The back of a humanoid's head comes off to reach the camera and its cable. Heights are from the head's underside, distances from the neck's axis. The front shell ends in a flat seam 62 mm behind the axis, from 74 mm up to the crown; below that the seam slopes forward, to meet the axis 18 mm up. Inside the seam the front shell has a lip that stands out 4 mm, and four M4 threads in the seam's plane, 68 mm to each side at 103 and 208 mm height. A 60 mm neck flange, which turns with the head, passes through the underside. The cover carries only itself and must match the painted white face. 30 a year.

The surface curves both ways and needs four deep screw tunnels inside. A mould for that would not pay at 30 a year, so the cover is sintered from PA12, filled and painted white. A 2.5 mm wall is enough for a part that carries only itself.

The screws must go in from behind, toward the threads in the seam. Four 12 mm columns therefore run from the seam to the rear skin. Each has an 8 mm tunnel for an M4 cap head and its key, and ends in 3 mm of solid nylon with a 4.5 mm hole. The heads sit deep and out of sight from most angles.

The front shell's lip enters the rim and centres the cover, so the screws only clamp. The underside has its half of a 66 mm opening, 3 mm clear of the neck flange.

The part in build123d (millimetres):

```python
"""Head cover. Z is the height above the robot's floor, with the head's underside at 1232; Y runs backward from the neck's axis."""

import math
from bisect import bisect
from functools import cache
from itertools import accumulate
from build123d import *

HEAD_WALL = 2.5
HEAD = [(1232, 60, 56, 50, 2.2), (1253, 72, 80, 62, 2.1), (1288, 90, 96, 80, 2.1), (1315, 102, 101, 94, 2.1), (1345, 110, 104, 106, 2.2), (1390, 113, 105, 116, 2.3),
        (1430, 110, 103, 116, 2.3), (1460, 101, 93, 106, 2.2), (1489, 82, 74, 86, 2.1), (1505, 62, 55, 65, 2), (1516, 35, 31, 37, 2), (1520, 4, 4, 4, 2)]
EYE_X, EYE_Z, EYE_Y, EYE_D = 39, 1400, 88, 33
NOSE_Z, NOSE_H, MOUTH_Z, MOUTH_HALF = 1358, 21, 1308, 46
EAR = (8, 1382, 30, 60, 30)  # y, z, half width, half height, corner
EAR_H = 8


def both(*spots):
    return [(side * u, v) for u, v in spots for side in (1, -1)]


CLEAR = {3: 3.4, 4: 4.5, 5: 5.5, 6: 6.6}
NECK_OPENING = 66
HEAD_SEAM_Y, HEAD_SEAM_Z = 62, (1250, 1306)
HEAD_LUGS = both((68, 1335), (68, 1440))


def fair(rows, knots=None):
    """A natural cubic spline through rows, as a function of the knots (the first column, if none are given)."""
    knots = knots or [r[0] for r in rows]
    h = [b - a for a, b in zip(knots, knots[1:])]
    columns = []
    for v in zip(*rows):
        up, m = [0], [0]
        for k in range(1, len(h)):
            pivot = 2 * (h[k - 1] + h[k]) - h[k - 1] * up[-1]
            m.append((6 * ((v[k + 1] - v[k]) / h[k] - (v[k] - v[k - 1]) / h[k - 1]) - h[k - 1] * m[-1]) / pivot)
            up.append(h[k] / pivot)
        m.append(0)
        for k in range(len(h) - 1, 0, -1):
            m[k] -= up[k] * m[k + 1]
        columns.append((v, m))

    def at(s):
        k = min(max(bisect(knots, s) - 1, 0), len(h) - 1)
        b = (s - knots[k]) / h[k]
        a = 1 - b
        return [a * v[k] + b * v[k + 1] + ((a ** 3 - a) * m[k] + (b ** 3 - b) * m[k + 1]) * h[k] ** 2 / 6 for v, m in columns]
    return at


def spaced(rows, step, sizes=3):
    """Rows at even steps along the fair curve through the given ones."""
    knots = [0, *accumulate(math.dist(a[:sizes], b[:sizes]) for a, b in zip(rows, rows[1:]))]
    curve, count = fair(rows, knots), round(knots[-1] / step)
    return [curve(knots[-1] * k / count) for k in range(count + 1)]


def fade(distance, width):
    """1 up to a distance of 0, easing to 0 over the width."""
    t = min(max(distance / width, 0), 1)
    return 1 - t * t * (3 - 2 * t)


def mound(u, v, power=1.0):
    return math.exp(-(u * u + v * v) ** power)


def off_panel(u, v, panel):
    """How far a point lies outside a rounded rectangle."""
    cu, cv, half_u, half_v, corner = panel
    du, dv = abs(u - cu) - half_u + corner, abs(v - cv) - half_v + corner
    return math.hypot(max(du, 0), max(dv, 0)) + min(max(du, dv), 0) - corner


def inset(rings, depth, closed):
    """The rings, moved into the body square to its surface. They rise, and run anticlockwise."""
    moved, count = [], len(rings[0])
    for j, ring in enumerate(rings):
        below, above = rings[max(j - 1, 0)], rings[min(j + 1, len(rings) - 1)]
        beside = [((i - 1) % count, (i + 1) % count) if closed else (max(i - 1, 0), min(i + 1, count - 1)) for i in range(count)]
        moved.append([p - (ring[b] - ring[a]).cross(above[i] - below[i]).normalized() * depth for i, (p, (a, b)) in enumerate(zip(ring, beside))])
    return moved


def lofted(rings, depth=0.0, closed=True, ends=None):
    """A solid through rings of points, or that far under them. ends: the heights at which its first and last ring lie level."""
    rings = inset(rings, depth, closed) if depth else list(rings)
    for k, z in zip((0, -1), ends or ()):
        rings[k] = [Vector(p.X, p.Y, z) for p in rings[k]]
    wires = []
    for ring in rings:
        curve = Edge.make_spline(ring, periodic=closed, parameters=list(range(len(ring) + closed)))
        wires.append(Wire([curve] if closed else [curve, Edge.make_line(ring[-1], ring[0])]))
    return Solid.make_loft(wires)


def face_relief(x, z, y):
    """Nose, cheeks, lips, chin, brows and eye sockets."""
    up = z - NOSE_Z
    y += NOSE_H * mound(x / (12 + 6 * fade(up + 12, 45)), 0) * math.exp(-(math.hypot(up, 6) - 6) / (24 if up > 0 else 13))
    y += 3 * mound((abs(x) - 48) / 28, (z - 1352) / 22) + 4 * mound(x / 28, (z - 1262) / 18) + 2 * mound((abs(x) - EYE_X) / 28, (z - EYE_Z - 38) / 12)
    lips, smile = fade(abs(x) - MOUTH_HALF + 22, 30), z - MOUTH_Z - 3 * (x / MOUTH_HALF) ** 2
    y += lips * (3.5 * mound(0, (smile - 7) / 6) - 4 * mound(0, smile / 4.5) + 4.5 * mound(x / 40, (smile + 15 - 9 * (x / MOUTH_HALF) ** 2) / 7))
    socket = math.hypot(abs(x) - EYE_X - 1, (z - EYE_Z) * 0.92) - EYE_D / 2 - 2
    return y + (EYE_Y - y) * fade(socket, 14)


@cache
def head_skin(depth=0.0):
    turns = [0, *accumulate(2.2 + 4.5 * (1 - fade(k - 16, 22)) for k in range(44))]  # close together across the face
    rings = []
    for z, half, front, back, n in spaced(HEAD, 4):
        side = []
        for turn in (math.pi * t / turns[-1] for t in turns):
            u, v = math.sin(turn), math.cos(turn)
            reach = (abs(u) ** n + abs(v) ** n) ** (-1 / n)
            x, y = half * u * reach, (back + (front - back) * fade(0.5 - v, 1)) * v * reach
            y += (face_relief(x, z, y) - y) * fade(50 - y, 30)
            side.append((x + EAR_H * fade(off_panel(-y, z, EAR), 13), -y))
        rings.append([Vector(x, y, z) for x, y in [(-x, y) for x, y in side[:0:-1]] + side[:-1]])
    return lofted(rings, depth, ends=(HEAD[0][0] - depth / 3, HEAD[-1][0] - depth))


BELOW = (Align.CENTER, Align.CENTER, Align.MAX)
CUT, KEEP = Mode.SUBTRACT, Mode.INTERSECT


def level(z):
    return Plane.XY.offset(z)


def upright(y):
    """The plane at y that looks forward."""
    return Plane.XZ.offset(-y)


def holes(plane, spots, d, depth):
    with Locations(*[plane.location * Pos(*spot) for spot in spots]):
        Cylinder(d / 2, depth, align=BELOW, mode=CUT)


def block(x0, x1, y0, y1, z0, z1, mode=Mode.ADD):
    with Locations(((x0 + x1) / 2, (y0 + y1) / 2, (z0 + z1) / 2)):
        Box(abs(x1 - x0), abs(y1 - y0), abs(z1 - z0), mode=mode)


def behind_head_seam():
    with BuildSketch(Plane.YZ) as rear:
        Polygon((0, 1200), (150, 1200), (150, 1550), (HEAD_SEAM_Y, 1550), (HEAD_SEAM_Y, HEAD_SEAM_Z[1]), (0, HEAD_SEAM_Z[0]), align=None)
    return rear.sketch


with BuildPart() as room:
    add(head_skin(HEAD_WALL))
    block(-150, 150, -150, 150, 1200, HEAD[0][0] + HEAD_WALL, CUT)
    holes(upright(HEAD_SEAM_Y - 1), HEAD_LUGS, 12, 80)
with BuildPart() as cover:
    add(head_skin())
    add(room.part, mode=CUT)
    extrude(behind_head_seam(), 150, both=True, mode=KEEP)
    holes(level(HEAD[0][0] + 4), [(0, 0)], NECK_OPENING, 6)
    holes(upright(HEAD_SEAM_Y), HEAD_LUGS, CLEAR[4], 5)
    holes(upright(HEAD_SEAM_Y + 3), HEAD_LUGS, 8, 60)

result = cover.part
```
